- Locks a valve lever at both ends of its 90° swing, and is lifted by a finger to free it. Heights are from the pipe's axis, radii from the stem's.
- Lever: strip 20 x 2.5 mm. Its underside is at 40 out to radius 13.5, then climbs 24 mm at 50°. The slider runs on this slope, between bends of 2.5 mm inside radius.
- A padlock hole, 8 mm across, is centred 20 mm up the slope. A 6 mm shackle there must keep the slider locked.
- Neck of the valve: radius 10. It has a ledge with its top at 28, and the slider must drop past either end of it and ride on top between. Looking out along the lever from the stem, with the stem upright, the ledge lies to the right of a line 2.5 mm left of the lever's middle when open, and to the left of a line 10.4 mm left of it when shut. A lug 6 mm wide, from 27 to 30.5, faces the slider when shut.
- It must not come off the lever.
- Guards against mistakes, not force.
- 5,000 a year.

The slider has to wrap a lever that already has its bends, so it is blanked from 1.5 mm 304 strip and its last folds are closed round the lever. A 0.5 mm seam remains on top.

The wrap is 13.5 mm long with 0.25 mm of play on the lever's flat faces. The bends stop it at both ends, after 16.5 mm of travel.

A tongue 18.8 mm wide turns down beside the neck, 0.3 mm clear of it. A 7 mm notch divides it into two prongs and straddles the lug with 0.5 mm each side. The long prong ends at 22.7, which is 5.3 mm below the ledge's top, so it frees after 5.3/sin 50° = 6.9 mm of lift. A 6 mm shackle allows 3.3 mm. The short prong ends at 28.5 and passes over the ledge.

CAD program (build123d, mm):

```python
"""Lock slider, in its locked place. Z is the stem's axis, with 0 at the lever's underside, 40 mm above the pipe's axis; the lever points along +X."""

from math import radians, sqrt, tan
from build123d import *

LUG_H = 27
LUG_T = 3.5
LOCK_LUG_W = 6
LEDGE_H = 28
LEVER_W, LEVER_T, LEVER_BEND = 20, 2.5, 2.5
LEVER_H = 40
KNEE, SLOPE = 13.5, 50
SLIDER_T, SLIDER_L, SLIDER_FLAT, SLIDER_GAP = 1.5, 13.5, 18.8, 0.25
SEAM, SEAM_R = 0.5, 1.5
TONGUE_W = SLIDER_FLAT
TONGUE_X, TONGUE_H, LOCK_PLAY = 10.3, 22.7, 0.5  # frees after 7 mm of lift
NOTCH_W, NOTCH_H, SHORT_PRONG_H = LOCK_LUG_W + 2 * LOCK_PLAY, LUG_H + LUG_T + LOCK_PLAY, LEDGE_H + LOCK_PLAY
SLOPE_PLANE = Plane(Pos(KNEE, 0, 0) * Rot(0, -SLOPE, 0))
CURL_R = LEVER_T / 2 + SLIDER_GAP
RUN_IN = sqrt(LEVER_BEND**2 - (LEVER_BEND - SLIDER_GAP) ** 2)  # the slider runs so far into each bend
SLIDER_FROM = (LEVER_BEND + LEVER_T) * tan(radians(SLOPE / 2)) - RUN_IN
WRAP_PLANE = Plane(SLOPE_PLANE.location * Pos(SLIDER_FROM, 0, LEVER_T / 2) * Plane.YZ.location)


def strip(points, radius, thickness, width):
    """Bent strip about a centre line in XZ; radius is inside the bends."""
    with BuildPart() as part:
        with BuildLine(Plane.XZ) as path:
            FilletPolyline(*points, radius=radius + thickness / 2)
        with BuildSketch(Plane(path.line @ 0, x_dir=(0, 1, 0), z_dir=path.line % 0)):
            Rectangle(width, thickness)
        sweep()
    return part.part


def slider_tongue():
    """The tongue runs down beside the neck. Its notch straddles the lock lug, and its long prong rides on the ledge."""
    x = TONGUE_X + SLIDER_T / 2
    root = SLOPE_PLANE.from_local_coords((SLIDER_FROM, 0, -SLIDER_GAP - SLIDER_T / 2))
    path = [(x, TONGUE_H - LEVER_H), (x, root.Z - (root.X - x) * tan(radians(SLOPE))), (root.X, root.Z)]
    with BuildPart() as tongue:
        add(strip(path, CURL_R, SLIDER_T, TONGUE_W))
        with BuildSketch(Plane.YZ.offset(TONGUE_X)):
            with Locations((0, NOTCH_H - LEVER_H)):
                Rectangle(NOTCH_W, LEVER_H, align=(Align.CENTER, Align.MAX))
            with Locations((0, SHORT_PRONG_H - LEVER_H)):
                Rectangle(TONGUE_W, LEVER_H, align=Align.MAX)
        extrude(amount=SLIDER_T, mode=Mode.SUBTRACT)
    return tongue.part


with BuildPart() as slider:
    with BuildSketch(WRAP_PLANE):
        SlotCenterToCenter(SLIDER_FLAT, 2 * (CURL_R + SLIDER_T))
        SlotCenterToCenter(SLIDER_FLAT, 2 * CURL_R, mode=Mode.SUBTRACT)
        Rectangle(SEAM, LEVER_W, align=(Align.CENTER, Align.MIN), mode=Mode.SUBTRACT)
    extrude(amount=SLIDER_L)
    fillet(slider.edges().filter_by(Axis((0, 0, 0), SLOPE_PLANE.z_dir)), SEAM_R)
    add(slider_tongue())

result = slider.part
```
